A small quadcopter needs propellers that turn counterclockwise seen from above, inside a round duct. Heights are from the motor's flat top.

- The motor's shaft, 1.494 mm in diameter, stands up 3.3 mm and centres the propeller.
- Two M2 x 6 button screws, 5 mm apart, go into threads 2.4 mm deep in the motor's top.
- The duct is 52.4 mm in diameter at its narrowest and spans -1.8 to 3.1, with a rounded upper lip.
- Thrust 1.3 N at 48,000 rpm, standing still; some must remain in fast forward flight.
- Blades touch grass and twigs now and then. Pilots replace them in the field.
- 0 to 40 °C, dry. 20,000 a year.

Thin blades and frequent knocks point to moulded PA6: it flows into thin sections and bends before it breaks.

Three blades reach 49.7 mm across, 1.4 mm clear of the duct's wall, and rise about 0.8 mm over its lip. Near 19 mm out they rise 2.5 mm over a 5.2 mm width, a pitch of 2π x 19 x 2.5/5.2 = 57 mm. At 800 turns a second that is 46 m/s, so some thrust remains in fast flight. The sections are cambered, with 0.2 mm edges, and thin from 1.2 mm at the root to 0.6 mm at the tip. The thrust itself is to be tested.

A blade of about 0.09 g, centred 13 mm out, pulls 30 N at 48,000 rpm, or some 6 MPa at its root.

The hub is 9.8 mm across and 4 mm high, which leaves the screws 2 mm of thread. Two blind holes from below, at right angles to the screws, lighten its thickest parts.

CAD program (CadQuery, mm):

```python
"""Propeller CCW."""

import cadquery as cq

M2_CLEAR = 2.2
HUB_D, HUB_H, HUB_BORE, HUB_SCREWS = 9.8, 4, 1.5, 5  # T-mount: centred by a push fit on the 1.5 shaft, two M2 at 5
BLADES, BLADE_ANGLE, CAMBER, BLADE_EDGE = 3, 3, 0.04, 0.2
BLADE = [(3.4, 2.2, 3.25, -1.2, 0.65, 1.2), (6, 3, 3.4, -2.9, 0.4, 1), (9, 3.3, 3.5, -4.3, 0.2, 0.85), (12, 3.3, 3.6, -4.5, 0.15, 0.75), (15.5, 3, 3.7, -3.6, 0.45, 0.65),
         (19, 2.6, 3.8, -2.6, 1.3, 0.6), (22, 2.2, 3.8, -2, 2.05, 0.6), (24, 1.7, 3.75, -1.6, 2.45, 0.6), (24.8, 1.1, 3.55, -1, 2.75, 0.6)]
AEROFOIL = [(0, 0), (0.08, 0.45), (0.18, 0.8), (0.35, 0.97), (0.55, 1), (0.8, 1), (0.93, 0.75), (1, 0)]  # from the trailing edge: place along the chord, share of the thickness


def turned(profile):
    """A solid of revolution about z from (radius, z) corners."""
    return cq.Workplane("XZ").polyline(profile).close().revolve(360, (0, 0, 0), (0, 1, 0))


def on_blade(row, place, off=0):
    """A point of one section's cambered middle line, or so far over it."""
    r, lead, lead_z, trail, trail_z, _ = row
    tail, chord = cq.Vector(r, trail, trail_z), cq.Vector(0, lead - trail, lead_z - trail_z)
    return tail + chord * place + cq.Vector(0, -chord.z, chord.y).normalized() * (4 * CAMBER * place * (1 - place) * chord.Length + off)


def blade_section(row):
    """The blade's aerofoil at one radius."""
    sides = [[on_blade(row, place, way * (BLADE_EDGE + share * (row[-1] - BLADE_EDGE)) / 2) for place, share in AEROFOIL] for way in (1, -1)]
    places = [place for place, _ in AEROFOIL]
    return cq.Wire.assembleEdges([
        *(cq.Edge.makeSpline(side, parameters=places) for side in sides),
        cq.Edge.makeLine(sides[0][0], sides[1][0]),
        cq.Edge.makeLine(sides[0][-1], sides[1][-1]),
    ])


def make_propeller_ccw():
    blade = cq.Solid.makeLoft([blade_section(row) for row in BLADE])
    propeller = turned([(0, 0), (HUB_D / 2 - 0.1, 0), (HUB_D / 2, 0.3), (HUB_D / 2, HUB_H - 0.3), (HUB_D / 2 - 0.1, HUB_H), (0, HUB_H)])
    for i in range(BLADES):
        propeller = propeller.union(blade.rotate(cq.Vector(0, 0, 0), cq.Vector(0, 0, 1), 90 + BLADE_ANGLE + i * 360 / BLADES))
    top = cq.Workplane("XY", origin=(0, 0, HUB_H))
    propeller = (
        propeller
        .copyWorkplane(top).pushPoints([(0, 0)]).hole(HUB_BORE)
        .copyWorkplane(top).pushPoints([(0, -HUB_SCREWS / 2), (0, HUB_SCREWS / 2)]).hole(M2_CLEAR)
    )
    for side in (-1, 1):  # cored from below
        propeller = propeller.cut(cq.Solid.makeCone(1, 0.95, HUB_H - 1.2, pnt=cq.Vector(side * (HUB_SCREWS + 0.2) / 2, 0, 0)))
    return propeller


result = make_propeller_ccw()
```
